- A coloured band that closes the gap at a robot arm's shoulder, between the fixed base and the drum above it.
- Inside it lies the reducer's flange, Ø84.
- Below: the base's flat rim, Ø88. Above: the drum's edge, Ø90, 5.0 mm higher.
- The drum is screwed down onto the flange and must bear there alone; the band may take none of that force.
- Nothing turns against it. Hands and cloths touch its outside.
- Indoor use, visible from all sides; 600 a year.

The band only fills a gap, so its sizes follow from what it must not touch. At 4.9 mm high it leaves 0.1 mm under the drum, and the screws clamp the drum on the reducer's flange, not on the band. The 84.2 mm bore drops over the flange with 0.1 mm a side. General tolerances, ±0.1 on the height and ±0.3 on the bore, could use up both gaps, so the height is turned to 4.9 +0/−0.1 and the bore to 84.2 +0.1/0.

The bore and the flat end faces must stay free of paint. Powder 0.06 mm thick on both ends would add 0.12 mm, more than the gap, and the drum would then clamp the band. Two Ø89 discs, clamped against the ends while it is painted, mask all three and leave the rounded edges open.

Outside I make it 91 mm, half a millimetre proud of the drum and 1.5 mm proud of the base. A flush ring would show every small offset between three separate pieces; a proud one hides them. The two outer edges are rounded 1 mm for hands and for the paint.

It is turned from 6061 bar in one short operation. A mould for a ring this simple would not pay at 600 a year. It needs no fastening, since its neighbours shut it in.

The model, in CadQuery:

```python
"""Shoulder ring."""

import cadquery as cq

UNIT_FLANGE = 84
RING_D, RING_H = 91, 5

inside, h = UNIT_FLANGE + 0.2, RING_H - 0.1
band = (
    cq.Workplane("XY")
    .circle(RING_D / 2)
    .circle(inside / 2)
    .extrude(h)
    .edges("%CIRCLE")
    .edges(cq.selectors.RadiusNthSelector(0))
    .chamfer(0.3)
    .edges("%CIRCLE")
    .edges(cq.selectors.RadiusNthSelector(-1))
    .fillet(1)
)

result = band
```
